This shaft turns a subsea camera head and houses its tilt piston. Heights are from the head's datum, up positive.

- Top bush: 12 mm bore, -6.5 to 4.7; a washer and M6 screw hang the shaft there.
- Pinion: 16 mm hexagon bore with 1.5 mm corner radii, -29 to -9; 83 N m in a stall.
- Guide ring at -34, rotary seals at -39, -49 and -137, foot bush from -149 to -141: all for 35 mm.
- Oil arrives at -44 for the piston's top, and at -131 for its underside; 207 bar.
- Piston: for 20 mm bore, 16 long, 66 stroke, underside lowest at -129.
- Gland from below: 27 mm seal land up to -163.5, M26 x 1 up to -155, 24 mm pilot up to -133.
- Clamp block: 33 mm bore, top at -150, pushed up by the gland. Two M5 screws close its slit, and so grip the shaft against turning; a screw with a 4 mm dog, at -155, only clocks it.

Seawater outside; 30 a year.

The hexagon is the weak section in torsion: 83 000/(0.188 x 16³) = 108 MPa of shear, or 187 MPa equivalent. Cold-drawn 316 with 380 MPa proof carries that. The shaft is turned, its hexagon milled, the outside ground for the seals and the bore honed.

From the top come a 12 mm journal, the hexagon, and a 34.94 mm body down to a conical shoulder at -150. Below that it is 33 mm, so the clamp block seats against the shoulder.

The 20 mm bore runs from -129 to -47, exactly stroke plus piston, with a relief at its floor for the hone. Below it the bore opens to 24 mm, so the piston's seal passes the lower oil holes untouched. The thread and the 27 mm seal bore follow.

The oil holes are 2.5 mm and countersunk, so that rotary seals slip over them. The dog's seat is 1.7 mm deep and blind, because the thread behind it lies in oil; 1.8 mm of wall remains.

The part in FreeCAD (millimetres):

```python
"""Pan shaft."""

import math
import FreeCAD as App
import Part
from FreeCAD import Vector

FIT = 0.06  # running play, taken off the shaft
LEAD = 0.5  # lead-in chamfer
RAMP, RAMP_ANGLE = 0.9, 30  # lead-in for a seal, a side: an O-ring stands 0.5 proud, and meets the slope and no edge
RAMP_L = RAMP / math.tan(math.radians(RAMP_ANGLE))
PITCH = {4: 0.7, 5: 0.8, 6: 1, 8: 1.25, 10: 1.5}  # ISO 261 coarse
FINE = 1  # pitch of the large threads
DRILL_POINT = 118
PIN_SCREW = 6
BUSH_FLANGE_T = 1.7
BARREL_MOUTH = 6
HONE_RELIEF = (1, 2)  # at the floor of a blind bore: on the diameter, and its width
HEAD_BORE = 20  # of the tilt cylinder, and of those that turn this shaft through rack and pinion: no more force than shaft and tilt rod bear in a stall
RACK_Z = -19
PINION_W, PINION_HEX, PINION_HEX_R = 20, 16, 1.5  # a stall at 207 bar is 83 N m, and 190 MPa in the hexagon
SHAFT_D = 35
SHAFT_TOP = -31
SHAFT_FOOT = -169.5
SHAFT_NECK_D = 20
DECK_Z = 3
PINION_Z = RACK_Z - PINION_W / 2
JOURNAL_D = 12
JOURNAL_TOP = DECK_Z + BUSH_FLANGE_T
TILT_PORT_Z = -44
CROSS_HOLE, CROSS_SINK = 2.5, 4  # the shaft's oil holes are countersunk, so that a seal slips over them
TILT_SEAL, TILT_THREAD, TILT_TAPPED, TILT_RUN_OUT = 27, 26, 17, 2.5  # the ring sits at the mouth, so the thread lies in oil and the ring never passes it
TILT_GLAND_HEAD = 5
TILT_GLAND_TOP = -129
TILT_GLAND_NOSE = 4
TILT_MOUTH_D = 24  # the gland's pilot: wide enough for the piston's seal to pass the oil holes untouched
TILT_STROKE = 66
TILT_PILOT_D = 12
TILT_PISTON_L = 16
TILT_BORE_END = TILT_GLAND_TOP + TILT_STROKE + TILT_PISTON_L
CLAMP_TOP = -150
CLAMP_H = 25
CLAMP_FOOT = CLAMP_TOP - CLAMP_H
CLAMP_BORE, CLAMP_SEAT = 33, CLAMP_FOOT + TILT_GLAND_HEAD  # the gland's head holds the block against the shaft's shoulder
CLAMP_CONE = (SHAFT_D - CLAMP_BORE) / 2
DOG_D = 4
DOG_SEAT = 1.7
DOG_Z = -155
SIDES = (-1, 1)


def profile(*points):
    """Half section of a turned shape along Z, through points (diameter, z)."""
    corners = [Vector(d / 2, 0, z) for d, z in points]
    return Part.Face(Part.makePolygon(corners + corners[:1]))


def turned(*points):
    """A solid turned round Z, from the points of its half section."""
    return profile(*points).revolve(Vector(0, 0, 0), Vector(0, 0, 1), 360)


def point_of(d):
    return d / 2 / math.tan(math.radians(DRILL_POINT / 2))


def core_of(d):
    """The tap drill of a coarse thread."""
    return round(d - PITCH[d] + 0.01, 1)


def under_tap(d, depth):
    """How deep a blind thread is drilled."""
    return depth + math.ceil(3 * PITCH[d])


def drilled(d, depth):
    """A drilled hole with its point, from the origin down."""
    return turned((0, 0), (0, -depth - point_of(d)), (d, -depth), (d, 0))


def tapped(d, depth):
    """A blind tapped hole, from the origin down."""
    thread = Part.makeCylinder(d / 2, depth, Vector(0, 0, -depth))
    return thread.fuse(drilled(core_of(d), under_tap(d, depth))).removeSplitter()


def hexagon(across):
    r = across / 2 / math.cos(math.radians(30))
    corners = [Vector(r * math.cos(math.radians(60 * i)), r * math.sin(math.radians(60 * i)), 0) for i in range(6)]
    return Part.Face(Part.makePolygon(corners + corners[:1]))


PIN_TAP = {"slew": 17, "eye": 17, "tilt": 13}  # depth of an end's thread; this shaft has the "tilt" one, in its top end only


def pinion_seat(play=0):
    seat = hexagon(PINION_HEX - play).extrude(Vector(0, 0, PINION_W))
    upright = [e for e in seat.Edges if e.BoundBox.ZLength > PINION_W / 2]
    return seat.makeFillet(PINION_HEX_R, upright)


ROD_SIDE_Z = TILT_GLAND_TOP - TILT_GLAND_NOSE / 2
TILT_THREAD_Z = (CLAMP_SEAT + LEAD + BARREL_MOUTH, SHAFT_FOOT + TILT_TAPPED - TILT_RUN_OUT)  # the gland's; the shaft's goes further, so that the gland tightens on its head
TILT_CORE_Z = SHAFT_FOOT + TILT_TAPPED + TILT_RUN_OUT

shoulder, d = CLAMP_TOP - FIT / 2, SHAFT_D - FIT
foot_d, journal_d = CLAMP_BORE - FIT, JOURNAL_D - FIT
shaft = turned(
    (0, SHAFT_FOOT),
    (foot_d - 2 * LEAD, SHAFT_FOOT),
    (foot_d, SHAFT_FOOT + LEAD),
    (foot_d, shoulder - CLAMP_CONE),
    (d, shoulder),
    (d, SHAFT_TOP - RAMP_L),
    (d - 2 * RAMP, SHAFT_TOP),
    (SHAFT_NECK_D, SHAFT_TOP),
    (SHAFT_NECK_D, PINION_Z),
    (journal_d, PINION_Z),
    (journal_d, JOURNAL_TOP - LEAD),
    (journal_d - 2 * LEAD, JOURNAL_TOP),
    (0, JOURNAL_TOP),
)
shaft = shaft.fuse(pinion_seat(FIT).translated(Vector(0, 0, PINION_Z))).removeSplitter()

# the tilt cylinder's bore, from its mouth up to the point of the pilot drill
pilot_end = TILT_PORT_Z + CROSS_HOLE
bore = turned(
    (0, SHAFT_FOOT),
    (TILT_SEAL + 2 * RAMP, SHAFT_FOOT),
    (TILT_SEAL, SHAFT_FOOT + RAMP_L),
    (TILT_SEAL, TILT_THREAD_Z[0]),
    (TILT_THREAD, TILT_THREAD_Z[0]),
    (TILT_THREAD, SHAFT_FOOT + TILT_TAPPED),
    (TILT_THREAD - FINE, SHAFT_FOOT + TILT_TAPPED),
    (TILT_THREAD - FINE, TILT_CORE_Z),
    (TILT_MOUTH_D, TILT_CORE_Z + LEAD),
    (TILT_MOUTH_D, TILT_GLAND_TOP),
    (HEAD_BORE + 2 * RAMP, TILT_GLAND_TOP),
    (HEAD_BORE, TILT_GLAND_TOP + RAMP_L),
    (HEAD_BORE, TILT_BORE_END - HONE_RELIEF[1]),
    (HEAD_BORE + HONE_RELIEF[0], TILT_BORE_END - HONE_RELIEF[1]),
    (HEAD_BORE + HONE_RELIEF[0], TILT_BORE_END),
    (TILT_PILOT_D, TILT_BORE_END),
    (TILT_PILOT_D, pilot_end),
    (0, pilot_end + point_of(TILT_PILOT_D)),
)
shaft = shaft.cut(bore)

# oil holes, with 90 degree countersinks that start 1 mm outside the shaft
sink = CROSS_SINK / 2 + 1
for z in (TILT_PORT_Z, ROD_SIDE_Z):
    shaft = shaft.cut(Part.makeCylinder(CROSS_HOLE / 2, SHAFT_D + 2, Vector(-SHAFT_D / 2 - 1, 0, z), Vector(1, 0, 0)))
    for s in SIDES:
        shaft = shaft.cut(Part.makeCone(sink, 0, sink, Vector(s * (d / 2 + 1), 0, z), Vector(-s, 0, 0)))

shaft = shaft.cut(Part.makeCylinder(DOG_D / 2, SHAFT_D, Vector(0, CLAMP_BORE / 2 - DOG_SEAT, DOG_Z), Vector(0, 1, 0)))
shaft = shaft.cut(tapped(PIN_SCREW, PIN_TAP["tilt"]).translated(Vector(0, 0, JOURNAL_TOP)))

result = shaft
Part.show(result)
```
